In an ultra-high vacuum valve this part carries a bellows' upper end and seals the joint between body flange and bonnet. Heights are from the floor of the flange's register.

- Flange: register 43 mm across, 1.25 mm deep. A recess in its floor, 40.2 mm across and 1.3 mm deep, open inward to a 34 mm bore, takes a metal C-ring, 37 mm inside and 1.6 mm high, squeezed to that depth.
- Bonnet: a facing register of the same size. Its screws (13 kN) must clamp this part before bonnet and flange touch.
- Bellows: 316L, 0.1 mm diaphragms, 31.5 mm outside, 21.5 mm inside, upper end at -2.85 mm. Leak-tight joint.
- A fixed 20 mm sleeve passes through on the axis.
- A 1.8 mm bonnet hole, 11.4 mm off the axis, vents the bellows.
- 10⁻⁹ mbar outside the bellows, air inside. Bakes at 200 °C.
- 300 a year.

The joint has to squeeze a metal seal by a fixed amount and also hold a bellows made of 0.1 mm sheet. I turn the ring from 304L bar, which welds to the 316L bellows without filler.

The rim is 2.65 mm thick, 0.15 more than the two registers together, so the screws clamp it first and the recess depth alone sets the squeeze. Even if the C-ring carried nothing, 13 kN on the 123 mm² outside the recess is 106 MPa, which 304L stands.

A 36.8 mm step backs the C-ring on the side where the recess has no wall. 

The weld lip is 0.5 mm thick and stands 1.25 mm proud of the body behind it. A solid edge would draw the laser's heat away from the thin diaphragm.

Above the lip the bore opens from 21.5 to 25 mm. Carried straight up, the smaller bore would leave only 0.25 mm of the vent hole's width open.

CAD program (build123d, mm):

```python
"""Top ring; heights from its lower end, 2.85 mm below the floor of the flange's register."""

from build123d import *

PLAY = 0.1
LEAD_IN = 0.4
REGISTER_D, REGISTER_DEPTH = 43, 1.25  # centres the top ring in flange and bonnet
SEAL_ID = 37
STEP_D, STEP_H = SEAL_ID - 2 * PLAY, 1  # the top ring's step inside it
NIP = 0.15  # the top ring's rim is so much thicker than both registers: the screws clamp it first
BELLOWS_OD = 31.5
BELLOWS_ID = 21.5
LIP_ROOT, LIP_T = 29, 0.5
TOP_RING_H, TOP_RING_BORE, TOP_RING_FLOOR = 5.5, 25, 1.5
TOP_RING_T = 2 * REGISTER_DEPTH + NIP
ON_BASE = (Align.CENTER, Align.CENTER, Align.MIN)


def boss(d, start, end, mode=Mode.ADD):
    """Adds a cylinder on the axis, between two heights."""
    with Locations((0, 0, start)):
        Cylinder(d / 2, end - start, align=ON_BASE, mode=mode)


def bore(d, start, end):
    boss(d, start, end, Mode.SUBTRACT)


def rims(builder, d, *heights):
    """The circular edges of one diameter at the given heights."""
    circles = builder.edges().filter_by(GeomType.CIRCLE)
    return [e for e in circles for z in heights if abs(2 * e.radius - d) + abs(e.arc_center.Z - z) < 1e-4]


seal_face = TOP_RING_H - TOP_RING_T
with BuildPart() as ring:
    boss(BELLOWS_OD, 0, LIP_T)
    boss(LIP_ROOT, LIP_T, TOP_RING_H)
    boss(STEP_D, seal_face - STEP_H, seal_face)
    boss(REGISTER_D - PLAY, seal_face, TOP_RING_H)
    chamfer(rims(ring, REGISTER_D - PLAY, seal_face, TOP_RING_H) + rims(ring, STEP_D, seal_face - STEP_H), LEAD_IN)
    bore(BELLOWS_ID, 0, TOP_RING_FLOOR)
    bore(TOP_RING_BORE, TOP_RING_FLOOR, TOP_RING_H)  # opens to the vent

result = ring.part
```
